- Needed: 1,000 a year, to hang a NEMA 17 motor beside a headstock and to close the headstock's bearing bore.
- Datum: the spindle's axis; u toward the motor, v up. The headstock's rear face and the motor's face lie in one plane.
- Headstock: M4 threads at u ±14, v ±16; fixed 4 mm dowels at u 0, v ±21. It spans u ±20.5 and rises to v 26.
- Bearing: the 32 mm outer ring, behind a shim with a 22 mm hole, must be held in. A 24 mm nut on the spindle must pass through when the plate is fitted.
- Motor: 42 mm square, M3 holes on a 31 mm square, pilot 22 x 2 mm. Its axis is at u 50 and must shift 5 mm inward and 2 mm outward to fit and tension a belt.
- Load: 73 N of belt pull toward the spindle, 22.5 mm behind the motor's face.
- Pulleys turn behind that face: the spindle's from 15 mm, the motor's from 9 mm.

One flat plate does both jobs, because the motor and the headstock share a plane. It is milled from 6061 in two set-ups and anodised.

A 28 mm hole laps the 32 mm bearing ring by 2 mm all round and lets the 24 mm nut through. For the motor, a slot 22.2 wide guides the pilot and four slots 3.4 wide take the screws. All five have 7 mm of travel, from u 45 to 52, so the motor moves straight toward the spindle and stays at its height.

At 5.5 mm thick, the plate leaves room for screw heads ahead of the pulley. The belt's pull bends it with about 73 N x 20 mm = 1.5 N m. Across the pilot slot, 52 - 22.2 = 29.8 mm of width is left, for about 10 MPa.

The outline is 91.5 x 52 mm. It is flush with the headstock's top and free side, and ends at u 71. Dowel holes of 4.02 slide over the fixed pins.

The model, in FreeCAD:

```python
"""Motor plate."""

import math
import FreeCAD as App
import Part
from FreeCAD import Vector

CLEARANCE = {3: 3.4, 4: 4.5, 5: 5.5}  # ISO 273 medium
EDGE = 0.4  # broken edges of the frame
LEAD_IN, DEBURR = 0.5, 0.3  # chamfers of seats, and of small holes and turned edges
DOWEL_D = 4
DOWEL_FIT, DOWEL_SINK_D = 0.02, DOWEL_D + 2 * DEBURR  # its hole in a plate is reamed this much over
BLOCK_W = 41
BLOCK_TOP = 26
PLATE_T, PLATE_END, PLATE_BORE = 5.5, 71, 28  # it caps the rear bearing's outer ring
PLATE_SCREWS = [(u, v) for u in (-14, 14) for v in (-16, 16)]  # M4
PLATE_DOWELS = [(0, v) for v in (-21, 21)]
SLIDE_IN, SLIDE_OUT = 5, 2  # the motor slides in until the belt passes the small flange, and out to tension it
PILOT_SLOT_W = 22.2  # takes the NEMA 17 pilot
BELT_PITCH = 3
BELT_TEETH = 74
LARGE_TEETH, SMALL_TEETH = 60, 15
LARGE_R, SMALL_R = (n * BELT_PITCH / math.tau for n in (LARGE_TEETH, SMALL_TEETH))  # pitch radii


def belt_centres():
    """The distance between the axes at which the belt is taut."""
    c = BELT_PITCH * BELT_TEETH / 4
    for _ in range(20):
        a = math.asin((LARGE_R - SMALL_R) / c)
        c = (BELT_PITCH * BELT_TEETH - LARGE_R * (math.pi + 2 * a) - SMALL_R * (math.pi - 2 * a)) / (2 * math.cos(a))
    return c


MOTOR_Y = belt_centres()
SLIDE, SLIDE_Y = SLIDE_IN + SLIDE_OUT, round(MOTOR_Y) + (SLIDE_OUT - SLIDE_IN) / 2  # the motor's slots: travel and middle
MOTOR_SQUARE = 31
MOTOR_HOLES = [(u * MOTOR_SQUARE / 2, v * MOTOR_SQUARE / 2) for u in (-1, 1) for v in (-1, 1)]


def hole(x, y, d):
    """A round hole through the plate."""
    return Part.makeCylinder(d / 2, PLATE_T, Vector(x, y, -PLATE_T))


def slot(x, y, width):
    """A slot through the plate, along the motor's travel."""
    x1, x2, r = x - SLIDE / 2, x + SLIDE / 2, width / 2
    a, b = Vector(x1, y - r, 0), Vector(x2, y - r, 0)
    c, d = Vector(x2, y + r, 0), Vector(x1, y + r, 0)
    outline = Part.Wire([
        Part.LineSegment(a, b).toShape(),
        Part.Arc(b, Vector(x2 + r, y, 0), c).toShape(),
        Part.LineSegment(c, d).toShape(),
        Part.Arc(d, Vector(x1 - r, y, 0), a).toShape(),
    ])
    return Part.Face(outline).extrude(Vector(0, 0, -PLATE_T))


plate = Part.makeBox(PLATE_END + BLOCK_W / 2, 2 * BLOCK_TOP, PLATE_T, Vector(-BLOCK_W / 2, -BLOCK_TOP, -PLATE_T))
# all edges of the top and bottom faces
plate = plate.makeChamfer(EDGE, [e for e in plate.Edges if abs(e.CenterOfMass.z + PLATE_T / 2) > PLATE_T / 4])

holes = [hole(0, 0, PLATE_BORE)]
holes += [hole(x, y, CLEARANCE[4]) for x, y in PLATE_SCREWS]
for x, y in PLATE_DOWELS:
    dowel_r, sink_r = (DOWEL_D + DOWEL_FIT) / 2, DOWEL_SINK_D / 2
    sink = sink_r - dowel_r  # 90 degree countersink
    holes.append(hole(x, y, 2 * dowel_r))
    holes.append(Part.makeCone(dowel_r, sink_r, sink, Vector(x, y, -sink)))
plate = plate.cut(holes)

plate = plate.cut(slot(SLIDE_Y, 0, PILOT_SLOT_W))
# the top rim of the pilot's slot
rim = [
    e for e in plate.Edges
    if abs(e.CenterOfMass.z) < 1e-4 and abs(e.CenterOfMass.x - SLIDE_Y) < (SLIDE + PILOT_SLOT_W) / 2
]
plate = plate.makeChamfer(LEAD_IN, rim)

plate = plate.cut([slot(SLIDE_Y + u, v, CLEARANCE[3]) for u, v in MOTOR_HOLES])

result = plate
Part.show(result)
```
